Each wrist motor of a painting robot drives a toothed belt and must be shifted to tension it. An adapter joins the motor to a fixed carrier.

Origin on the motor's axis, x away from the arm's centre line, sizes in mm:
- Motor: 40 square flange, pilot 30 in diameter and 2.5 long, four 4.5 holes on a 46 circle at 45°. Its flange comes from the front, its shaft points to the rear.
- Carrier: M4 threads at (−4, ±27). The adapter lies on its rear face.
- Adjustment: 1 each way along x.
- A hub 28 in diameter turns about (−37.5, 0). Screw heads 8.5 in diameter stand at (−12.5, ±43).
- The nearest motor pulley starts 5 behind the carrier's face.
- Belt pull about 50 N; some 15 W of motor heat passes into the carrier.
- 900 a year.

A flat plate does it: 4 mm of 6061, laser-cut, then tapped. It is left bare, so that heat and earth pass into the carrier.

The nearest pulley leaves 5 mm behind the carrier, and 4 mm of plate keeps 1 mm clear of it. That still swallows the 2.5 mm pilot and gives an M4 thread nearly six turns. The pilot centres the motor in a 30.3 mm hole. Two tapped holes, diagonally opposite, hold the flange.

The body is 41 mm square, so even when shifted inward it passes the turning hub by 2 mm. Two ears reach out to the carrier's threads and end at 32.5 mm, short of the screw heads. Their slots are 4.5 mm wide with 2 mm of travel, along the belt's pull. Two M4 screws grip far harder than 50 N.

The part in CadQuery (millimetres):

```python
"""Motor plate."""

import math
import cadquery as cq

CLEARANCE = {2.5: 2.9, 3: 3.4, 4: 4.5, 5: 5.5, 6: 6.6, 8: 9}  # ISO 273 medium

WRIST_MOTOR_PILOT, WRIST_MOTOR_CIRCLE, WRIST_MOTOR_SCREW = 30, 46, 4
MOTOR_PLATE = 4
SLOT_POINTS, SLOT_TRAVEL = ((-4, 27), (-4, -27)), 2


def tangents(rounds):
    """The straights that join rounds (x, y, radius), taken anticlockwise; a negative radius is a hollow."""
    lines = []
    for (ax, ay, ar), (bx, by, br) in zip(rounds, [*rounds[1:], rounds[0]]):
        angle = math.atan2(by - ay, bx - ax) - math.acos((ar - br) / math.hypot(bx - ax, by - ay))
        out_x, out_y = math.cos(angle), math.sin(angle)
        lines.append(((ax + out_x * ar, ay + out_y * ar), (bx + out_x * br, by + out_y * br)))
    return lines


def outline(rounds):
    """A closed wire of rounds joined by their tangents, as a belt would lie on them."""
    lines = tangents(rounds)
    sketch = cq.Workplane("XY").moveTo(*lines[0][0])
    for (_, end), (following, _) in zip(lines, [*lines[1:], lines[0]]):
        sketch = sketch.lineTo(*end).tangentArcPoint(following, relative=False)
    return sketch.close()


MOTOR_PLATE_PLAN = [(-16.3, -16.3, 4.2), (-12, -27, 5.5), (-2, -27, 5.5), (12, -27, -5), (16.3, -16.3, 4.2),
                    (16.3, 16.3, 4.2), (12, 27, -5), (-2, 27, 5.5), (-12, 27, 5.5), (-16.3, 16.3, 4.2)]

plate = (
    outline(MOTOR_PLATE_PLAN)
    .extrude(MOTOR_PLATE)
    .faces(">Z")
    .workplane(origin=(0, 0, MOTOR_PLATE))
    .pushPoints([(0, 0)])
    .hole(WRIST_MOTOR_PILOT + 0.3)
    .pushPoints(SLOT_POINTS)
    .slot2D(SLOT_TRAVEL + CLEARANCE[4], CLEARANCE[4])
    .cutThruAll()
    # threaded right through for the motor screws
    .polarArray(WRIST_MOTOR_CIRCLE / 2, -45, 360, 2)
    .hole(WRIST_MOTOR_SCREW)
)

result = plate
```
